- First reduction of a small servo: takes the motor's turn and passes it to the pinion that carries this wheel.
- Zero is the lower end of that carrying pinion, on its axis; up is positive, mm.
- Carrying pinion: a toothed steel spigot 2.55 across, from 0 to 1.0.
- Motor pinion: 7 teeth, module 0.3, 20°, shift +0.5, at 5.7 centres, from −2.05 to −0.55. Ratio about 4.4:1. The motor sits loosely in its pilot, so this mesh needs about 0.06 of backlash; the motor pinion gives 0.01.
- A fixed round boss, 3.0 across, stands under the carrying pinion on the same axis. The floor round it is at −1.85.
- On its way down the wheel passes a fixed pillar 5.0 from the axis.
- 10 N·mm at stall, about 2,900 rpm, in grease. 20,000 wheels a year.

The motor pinion lies lower than the spigot, and a fixed boss fills the space between. A flat wheel cannot reach both, so this one is a bell. Its 1.0 mm toothed rim runs from −1.65 to −0.65, 0.2 mm above the floor. A 5.4 mm hub rises from it to the spigot, and a 3.6 mm dish clears the boss by 0.3 mm all round.

With 31 teeth the standard centres are exactly 5.7 mm, so a shift of −0.5 balances the pinion's +0.5. The tips are cut to 9.6 mm, which passes the pillar by 0.2 mm. The teeth are thinned by 0.05 mm for the motor's looseness.

Tooth force is only 10 / 4.65 = 2.2 N, so brass serves. It is turned, then hobbed. The 2.5 mm bore is 0.05 mm tight on the spigot, whose teeth bite like a knurl.

CAD program (CadQuery, mm):

```python
"""First wheel."""

from math import acos, cos, pi, radians, sin, tan
import cadquery as cq

MODULE = 0.3
PRESSURE_ANGLE = 20
MOTOR_BACKLASH = 0.05  # taken off the first wheel's teeth, for the play of the motor in its pilot
FIRST_WHEEL = (31, -0.5, 9.6, MOTOR_BACKLASH)  # teeth, shift, tip, backlash
FACE, BORE = 1.0, 2.5
DISH_DEEP, DISH_D, DISH_HUB_D = 1.65, 3.6, 5.4  # the first wheel reaches down round the seat of its pin
BREAK = 0.1


def level(z):
    return cq.Workplane("XY", origin=(0, 0, z))


def toothed(plane, gear):
    """The outline of an involute gear with a tooth on +X."""
    teeth, shift, tip_d, backlash = gear
    angle = radians(PRESSURE_ANGLE)
    pitch = MODULE * teeth / 2
    base, root, tip = pitch * cos(angle), pitch + MODULE * (shift - 1.25), tip_d / 2
    thick = MODULE * (pi / 2 + 2 * shift * tan(angle)) - backlash

    def half(r):
        roll = acos(min(base / r, 1))
        return thick / (2 * pitch) + tan(angle) - angle - tan(roll) + roll

    def spot(r, turn):
        return r * cos(turn), r * sin(turn)

    radii = [base + (tip - base) * share for share in (0, 0.15, 0.4, 0.7, 1)]
    step = 2 * pi / teeth
    outline = plane.moveTo(*spot(root, -half(base)))
    for k in range(teeth):
        mid = k * step
        outline = (
            outline.lineTo(*spot(base, mid - half(base)))
            .spline([spot(r, mid - half(r)) for r in radii[1:]], includeCurrent=True)
            .threePointArc(spot(tip, mid), spot(tip, mid + half(tip)))
            .spline([spot(r, mid + half(r)) for r in radii[-2::-1]], includeCurrent=True)
            .lineTo(*spot(root, mid + half(base)))
            .threePointArc(spot(root, mid + step / 2), spot(root, mid + step - half(base)))
        )
    return outline.close()


wheel = toothed(level(-DISH_DEEP), FIRST_WHEEL).extrude(FACE)
hub = (
    level(FACE - DISH_DEEP)
    .circle(DISH_HUB_D / 2)
    .extrude(DISH_DEEP)
    .faces(">Z")
    .edges()
    .chamfer(BREAK)
)
dish = level(-DISH_DEEP).circle(DISH_D / 2).extrude(DISH_DEEP)

result = (
    wheel.union(hub)
    .faces(">Z")
    .workplane(origin=(0, 0, FACE))
    .cskHole(BORE, BORE + 2 * BREAK, 90)
    .cut(dish)
)
```
